The sitter's pelvis is turned ±10° at 0.5 Hz by the seat beneath it, against up to 15 N·m from the body. We need the padding that carries a 100 kg person for a working session and makes the pelvis follow.

It is glued to a board 18 mm thick. Take z = 0 at the board's underside and x = 0 at the yaw axis, forward positive. The board runs from x = −201 to 120 mm, is 380 mm wide, and has 103 mm corner radii. A stretched cloth cover, 1 mm thick, goes over the pad and closes under the board, so every outer edge must be one that cloth can follow. Thighs pass over the front on both sides. Five are made each year.

The pelvis should be held by shape and not by friction alone, so the top is a saddle. The back and sides rise 24 mm above the hollow, and a 17 mm pommel grows forward along the middle, between the thighs. On both sides of it the front stays low, so that no edge presses under the legs. Side rims that ran on to the front corners would stand 11 mm above the hollow at 100 mm from the middle and 20 mm at 130 mm, under the outer thighs. So the side rims fade to the hollow's height between x = −8 and 85 mm, where the pommel grows. The cover's designer is asked to cut its top panel to match, some 20 mm lower at the front corners than full rims would need.

In the hollow 70 mm of foam lies over the board, and at the rim 94 mm. Over about 0.1 m² a 100 kg sitter presses with 10 kPa on average. A common seat foam, with 4 kPa at 40% compression, would be squeezed well past half. The slab is therefore of a firm foam with about 10 kPa at 40%: the hollow then gives 28 mm, and 42 mm stay under the sitter.

The pad is routed from a slab, since a foam mould would not pay at five a year. The front and the sides are cut from below, since the front draws in by 18 mm toward the board. The back flares out by 6 mm there, which a cutter reaches only from above. The dished top is cut from above too, and its edge is rounded over 44 mm so that the cloth lies without folds.

CAD program (CadQuery, mm):

```python
"""Foam pad, of a firm foam with about 10 kPa at 40% compression."""

import math
import cadquery as cq

SEAT_BACK, SEAT_FRONT, SEAT_W, SEAT_R = -197, 140, 384, 105
CLOTH = 1
SEAM_Z = 80
PAN_T = 18
RIM_H, HOLLOW_H, HOLLOW_FROM, POMMEL_H, POMMEL_W, POMMEL_X = 33, 24, (35, 145), 17, 40, (-8, 85)
FLARE, FLARE_H, TUCK, BAND_RINGS = 6, 20, 18, 13  # at the pan, the back stands out and the front is tucked in
SEAT_POINTS = 128
SEAT_RINGS = [(0, 1, 0), (3, 1, 0.3), (9, 1, 0.58), (18, 1, 0.8), (30, 1, 0.94), (44, 1, 1), *[(44, k / 8, 1) for k in (7, 6, 5, 4, 3, 2, 1.5, 1)]]  # inset, scale, share of the height
UP = cq.Vector(0, 0, 1)


def seat_outline(back, front):
    face = cq.Face.makePlane(SEAT_W, front - back, ((back + front) / 2, 0, 0))
    return face.fillet2D(SEAT_R, face.Vertices()).outerWire()


def seam_points():
    """Points round the seam, each with its outward direction."""
    wire = seat_outline(SEAT_BACK, SEAT_FRONT)
    return [(wire.positionAt(k / SEAT_POINTS), wire.tangentAt(k / SEAT_POINTS).cross(UP)) for k in range(SEAT_POINTS)]


SEAM = seam_points()


def under_cover(rings, below):
    """A loft through rings of points on the cover's outside, the given depth under them. Its two ends stay flat."""
    sections = []
    for i, ring in enumerate(rings):
        up = [b - a for a, b in zip(rings[max(i - 1, 0)], rings[min(i + 1, len(rings) - 1)])]
        normals = [(ring[(k + 1) % SEAT_POINTS] - ring[k - 1]).cross(up[k]).normalized() for k in range(SEAT_POINTS)]
        if i in (0, len(rings) - 1):
            normals = [UP if n.z > 0.9 else out * (1 / n.dot(out)) if ring[0].z < SEAM_Z else out for n, (_, out) in zip(normals, SEAM)]
        points = [p - n * below for p, n in zip(ring, normals)]
        spline = cq.Edge.makeSpline(points, periodic=True, parameters=list(range(SEAT_POINTS + 1)))
        sections.append(cq.Wire.assembleEdges([spline]))
    return cq.Workplane(obj=cq.Solid.makeLoft(sections))


def seat_skirt(below):
    """The cushion from the pan up to the seam."""
    rings = []
    for k in range(BAND_RINGS):
        share = k / (BAND_RINGS - 1)
        rise = share * (SEAM_Z - PAN_T)
        back, front = FLARE * max(1 - rise / FLARE_H, 0) ** 2, TUCK * (1 - share) ** 3
        rings.append([p + cq.Vector(-back - (front - back) * ease(p.x, SEAT_BACK + SEAT_R, SEAT_FRONT - SEAT_R), 0, PAN_T + rise) for p, _ in SEAM])
    return under_cover(rings, below)


def ease(value, start, end):
    t = min(max((value - start) / (end - start), 0), 1)
    return t * t * (3 - 2 * t)


def seat_height(x, y):
    """The top above the seam, before its edge is rounded: a rim at the back and sides, a hollow, a pommel."""
    side, front = ease(SEAT_W / 2 - abs(y), *HOLLOW_FROM), ease(x, *POMMEL_X)
    hollow = ease(x - SEAT_BACK, *HOLLOW_FROM) * (side + (1 - side) * front)  # the side rims fade where the pommel grows, and leave the thighs free
    return RIM_H - HOLLOW_H * hollow + POMMEL_H * math.exp(-(y / POMMEL_W) ** 2) * front


def seat_dome(below):
    """The cushion from the seam to the middle of the hollow."""
    middle, rings = cq.Vector((SEAT_BACK + SEAT_FRONT) / 2, 0, 0), []
    for inset, shrink, rise in SEAT_RINGS:
        plan = [middle + (point - out * inset - middle) * shrink for point, out in SEAM]
        rings.append([p + cq.Vector(0, 0, SEAM_Z + rise * seat_height(p.x, p.y)) for p in plan])
    return under_cover(rings, below)


skirt, dome = seat_skirt(CLOTH).faces("not >Z").vals(), seat_dome(CLOTH).faces("not <Z").vals()
pad = cq.Solid.makeSolid(cq.Shell.makeShell([*skirt, *dome]))

result = cq.Workplane(obj=pad)
```
